Needed: the folding blade for those rotors of a small drone that turn anticlockwise seen from above, two blades a rotor and 400,000 a year. It swings on a 3.3 mm pin 6.8 mm from the rotor axis, between a hub plate at z = 8.1 and a cap at 10.8 (z = 0 is the top of the arm, which passes right under it; round the rotor axis the arm carries a domed cap, which rises from z = 1 at a radius of 11.8 mm through 4.3 at 7.4 mm to 5.4 at 3.2 mm), and must fold past 90° either way beside a central block that reaches 2.6 mm from the axis toward the pin and is 7 mm deep; the next rotor's axis is 176 mm away. Each blade has to lift about 0.28 N at 7,000 rpm for 3 mN m and 0.53 N at 9,500 rpm for 5.5 mN m, when it pulls on its pin with about 28 N, and it will hit furniture and grass.

Strikes decide the material: PA6 bends and springs back where a stiffer plastic would snap. Moulding gives the twisted section directly.

The blade reaches 60.2 mm from its pivot, so the rotor is 134 mm across and well clear of the next one. Seen from above, the chord is widest, 15 mm, about a quarter of the way out, and 6.7 mm at the tip, where speed is highest. The pitch falls from 18° to 11° over the same length, because the outer parts move faster. Thickness goes from 1.4 to 0.9 mm, with a round nose and a trailing edge of 0.3 mm that still fills in the mould.

The eye is 7.4 mm across and 2.5 mm thick, with 0.1 mm free above and below and a 3.5 mm bore. Beside the bore, 28 N over 3.9 x 2.5 mm is 3 MPa. Next to the eye the blade is only about 7 mm wide, which lets it fold past the central block.

With the blade out, the lowest edge stays 5.4 mm above the arm. Folded back by 100°, the trailing edge lies over the domed cap: it is at z = 5.9 where the cap is at 4.7, so about 1.2 mm is left. Lift and torque are estimates, to be measured on a stand.

CAD program (CadQuery, mm):

```python
"""Blade B."""

import math
import cadquery as cq

PLAY = 0.2  # across a moulded running fit
END_PLAY = 0.1
ROTOR_R, PIVOT_R = 67, 6.8
HUB_Z = (5.7, 6.5, 8.1, 10.8)
PIVOT_D, EYE_D = 3.3, 7.4
PIVOT_ROOT = 0.3
BLADE_FOIL, BLADE_EDGE = [(0.03, 0.45), (0.13, 0.83), (0.35, 1), (0.7, 0.83)], 0.3  # shares of chord and thickness behind the round nose; the trailing edge
BLADE = [  # from the pivot: leading edge, trailing edge, their heights, thickness, camber
    (1.5, 2.9, -2.9, 9.5, 9.4, 2.1, 0), (3, 3.1, -3.1, 9.5, 9.3, 2, 0), (4.5, 4, -4, 9.8, 8.8, 1.9, 0.1), (6, 5.1, -6.4, 10.1, 7, 1.7, 0.4),
    (8, 6.2, -7.7, 10.3, 5.9, 1.6, 0.7), (11, 7.1, -7.9, 10.5, 5.6, 1.5, 0.8), (16, 7.6, -7.5, 10.7, 5.8, 1.4, 0.8),
    (29, 7.1, -6.3, 11, 7.2, 1.2, 0.7), (45, 5.8, -4.5, 11.3, 8.8, 1.05, 0.5), (ROTOR_R - PIVOT_R, 4.2, -2.5, 11.5, 10.2, 0.9, 0.25)]


def blade_rows(count=40):
    """The blade's rows at even steps, on curves that never overshoot them."""
    rates = [[(v - u) / (b[0] - a[0]) for u, v in zip(a, b)] for a, b in zip(BLADE, BLADE[1:])]
    slopes = [rates[0], *([2 * p * q / (p + q) if p * q > 0 else 0 for p, q in zip(a, b)] for a, b in zip(rates, rates[1:])), rates[-1]]
    for i in range(count):
        x = BLADE[0][0] + (BLADE[-1][0] - BLADE[0][0]) * i / (count - 1)
        k = max(j for j, row in enumerate(BLADE[:-1]) if row[0] <= x)
        h = BLADE[k + 1][0] - BLADE[k][0]
        t = (x - BLADE[k][0]) / h
        yield [(1 + 2 * t) * (1 - t) ** 2 * a + t * (1 - t) ** 2 * h * p + t * t * (3 - 2 * t) * b + t * t * (t - 1) * h * q for a, b, p, q in zip(BLADE[k], BLADE[k + 1], slopes[k], slopes[k + 1])]


def blade_middle(row, hand, s):
    """On the camber line, at that share of the chord."""
    x, lead, trail, lead_z, trail_z, _, camber = row
    return cq.Vector(x, hand * (lead + (trail - lead) * s), lead_z + (trail_z - lead_z) * s + camber * 4 * s * (1 - s) * (1.25 - s / 2))


def blade_section(row, hand):
    """One curve from the trailing edge round the nose and back."""
    side = [*((s, share * row[5]) for s, share in BLADE_FOIL), (1, BLADE_EDGE)]
    stations = [*((-1, *station) for station in side[::-1]), (0, 0, 0), *((1, *station) for station in side)]
    foil = cq.Edge.makeSpline(
        [blade_middle(row, hand, s) + cq.Vector(0, 0, way * thick / 2) for way, s, thick in stations],
        parameters=[1 + way * math.sqrt(s) for way, s, _ in stations],
    )
    return cq.Wire.assembleEdges([foil, cq.Edge.makeLine(foil.endPoint(), foil.startPoint())])


hand = 1

blade = cq.Solid.makeLoft([blade_section(row, hand) for row in blade_rows()])

result = (
    cq.Workplane("XY", origin=(0, 0, HUB_Z[2] + END_PLAY))
    .circle(EYE_D / 2)
    .extrude(HUB_Z[3] - HUB_Z[2] - 2 * END_PLAY)
    .union(cq.Workplane(obj=blade))
    .copyWorkplane(cq.Workplane("XY", origin=(0, 0, HUB_Z[3] - END_PLAY)))
    .cskHole(PIVOT_D + PLAY, PIVOT_D + PLAY + 2 * PIVOT_ROOT, 90)
)
```
